Each cheek of a robot's wrist has an open gear room full of semi-fluid grease. Design its closure: two per robot, 400 a year.

On the cheek's face, from the bend axis (x forward, z up):
- The cheek is a block from x −146 to −56, 108 mm high, which runs on into an 82 mm high ear with a round end of radius 41 about the axis. The block's front corners have a radius of 2, and the inner corners where the ear begins 10.5; the rear corners are square.
- The gear room is three joined circles: radius 22.5 at x −120, 40.3 at −65 and 31 at 0.
- M4 threads at (−134, ±42), (−72, ±47.5), (−22, ±32) and (35.5, 0).
- A rubber gasket 0.5 mm thick lies on the face. It must be pressed evenly.
- Inside, a fixed pin ends 0.5 mm below the face.
- Weld spatter, hose water and the odd knock against a workpiece.

The pin ends only 0.5 mm under the face, so the closure must be flat inside and stay flat. A thin gasket also forgives little bending, and the screws stand up to 84 mm apart. I therefore use a plate of 4 mm rather than thin sheet. It also takes knocks at the most exposed end of the robot.

Aluminium 5052 keeps it light there, where weight counts most. Laser cutting gives the outline and all seven holes in one step, without a tool, and paint protects it.

The outline follows the cheek exactly, so no edge sticks out to catch on a workpiece, and the gasket gets the full width of the rim. Holes are 4.5 mm for the M4 screws. The shape is symmetrical about the wrist's centre line, so the same plate fits the left and right cheeks and the operator stocks one spare.

CAD program (build123d, mm):

```python
"""Wrist cover, drawn lying flat. The origin is on the bend axis, x is forward, y stands for the brief's z, and the thickness runs along z, outward from the gasket."""

import math
from functools import cache
from build123d import *

LEAD_IN = 0.5
REAM_STOCK = 0.3
REAM_ROOM = 1
PITCH = {3: 0.5, 4: 0.7, 5: 0.8, 6: 1, 8: 1.25, 10: 1.5, 12: 1.75, 16: 2, 20: 2.5}
TAP_DRILL = {3: 2.5, 4: 3.3, 5: 4.2, 6: 5, 8: 6.8, 10: 8.5, 12: 10.2, 16: 14, 20: 17.5}
CLEAR = {3: 3.4, 4: 4.5, 5: 5.5, 6: 6.6, 8: 9, 10: 11, 12: 13.5, 16: 17.5}
MID = (0, 0)


def sin(degrees):
    return math.sin(math.radians(degrees))


def cos(degrees):
    return math.cos(math.radians(degrees))


def grid(firsts, seconds):
    return tuple((a, b) for a in firsts for b in seconds)


BLOCK_X = (-146, -56)
BLOCK_HALF = 54
EAR_R = 41
SIDE_T = 4
SIDE_SCREWS = grid((-134,), (-42, 42)) + grid((-72,), (-47.5, 47.5)) + grid((-22,), (-32, 32)) + ((35.5, 0),)


def along(way):
    return Vector(*(float(way[-1] == axis) for axis in "XYZ")) * (-1 if way[0] == "-" else 1)


def point(way, level, spot=MID):
    return Vector({"X": (level, *spot), "Y": (spot[0], level, spot[1]), "Z": (*spot, level)}[way[-1]])


def on(way, level, spot=MID, spin=0):
    """The place of a round piece whose z axis points that way."""
    return Plane(point(way, level, spot), x_dir=(0, 1, 0) if way[-1] == "X" else (1, 0, 0), z_dir=along(way)).location * Rot(0, 0, spin)


def corners(points, closed=True):
    """For each pair of a point and its corner radius: where the line arrives, the middle of the arc, and where it leaves."""
    found = []
    for k, (here, radius) in enumerate(points):
        if not radius or not closed and k in (0, len(points) - 1):
            found.append((here, None, here))
            continue
        back, ahead = ((points[n % len(points)][0] - here).normalized() for n in (k - 1, k + 1))
        half = back.get_angle(ahead) / 2
        reach = radius * cos(half) / sin(half)
        found.append((here + back * reach, here + (back + ahead).normalized() * (radius / sin(half) - radius), here + ahead * reach))
    return found


def outline(points):
    """A sketch through (x, y) or (x, y, corner radius)."""
    found, edges = corners([(Vector(p[0], p[1]), p[2] if len(p) > 2 else 0) for p in points]), []
    for (arrive, middle, leave), (following, _, _) in zip(found, found[1:] + found[:1]):
        if middle is not None:
            edges.append(Edge.make_three_point_arc(arrive, middle, leave))
        if (following - leave).length > 1e-6:
            edges.append(Edge.make_line(leave, following))
    return upward(Face(Wire(edges)))


def upward(face):
    return face if face.normal_at().Z > 0 else -face


def disc(radius, centre=MID):
    return Face(Wire.make_circle(radius, Plane((*centre, 0))))


def holed(sketch, *holes):
    """A sketch with round holes, each given as (spots, diameter)."""
    return upward(sketch.cut(*(disc(d / 2, spot) for spots, d in holes for spot in spots)).faces()[0])


def turned(profile, axis="Z", spot=MID):
    """A profile of (radius, level) revolved about an axis."""
    return Solid.revolve(Plane.XZ * outline(profile), 360, Axis.Z).moved(on("+" + axis[-1], 0, spot))


def tools_of(cut):
    """The solids that one machined cut takes away. This plate has none: its holes are in the sketch."""
    inward, r = math.copysign(1, cut.end - cut.start), cut.d / 2
    if cut.kind == "tap":
        core, bottom = TAP_DRILL[cut.d] / 2, cut.end + inward * 3 * PITCH[cut.d]
        profile = [(0, cut.start), (r, cut.start), (r, cut.end), (core, cut.end), (core, bottom), (0, bottom)]
    elif cut.kind == "ream":
        core, bottom = r - REAM_STOCK / 2, cut.end + inward * REAM_ROOM
        profile = [(0, cut.start), (r, cut.start), (r, cut.end), (core, cut.end), (core, bottom), (0, bottom)]
    elif cut.kind == "seat":
        profile = [(0, cut.start), (r + LEAD_IN, cut.start), (r, cut.start + inward * LEAD_IN), (r, cut.end), (0, cut.end)]
    elif cut.kind == "spigot":
        profile = [(r - LEAD_IN, cut.start), (cut.other / 2, cut.start), (cut.other / 2, cut.end), (r, cut.end), (r, cut.start + inward * LEAD_IN)]
    elif cut.kind in ("neck", "groove"):
        profile = [(r, cut.start), (cut.other / 2, cut.start), (cut.other / 2, cut.end), (r, cut.end)]
    else:
        profile = [(0, cut.start), (r, cut.start), (r, cut.end), (0, cut.end)]
    return [turned(profile, cut.way, spot) for spot in cut.spots]


def machine(*cuts, plane=None):
    """Takes the cuts out of the part that is being built; with a plane, they are given on that slanted face."""
    if cuts:
        remove(*(tool.moved(plane.location) if plane else tool for cut in cuts for tool in tools_of(cut)))


def remove(*solids):
    add(list(solids), mode=Mode.SUBTRACT)


@cache
def wrist_side(rear=BLOCK_X[0]):
    front = BLOCK_X[1]
    return outline([(rear, -BLOCK_HALF), (front, -BLOCK_HALF, 2), (front, -EAR_R, 10.5), (EAR_R, -EAR_R, EAR_R),
                    (EAR_R, EAR_R, EAR_R), (front, EAR_R, 10.5), (front, BLOCK_HALF, 2), (rear, BLOCK_HALF)])


def flat(sketch, thickness, *cuts):
    with BuildPart() as part:
        extrude(sketch, thickness, dir=(0, 0, 1))
        machine(*cuts)
    return part.part


def wrist_cover_sketch():
    return holed(wrist_side(), (SIDE_SCREWS, CLEAR[4]))


result = flat(wrist_cover_sketch(), SIDE_T)
```
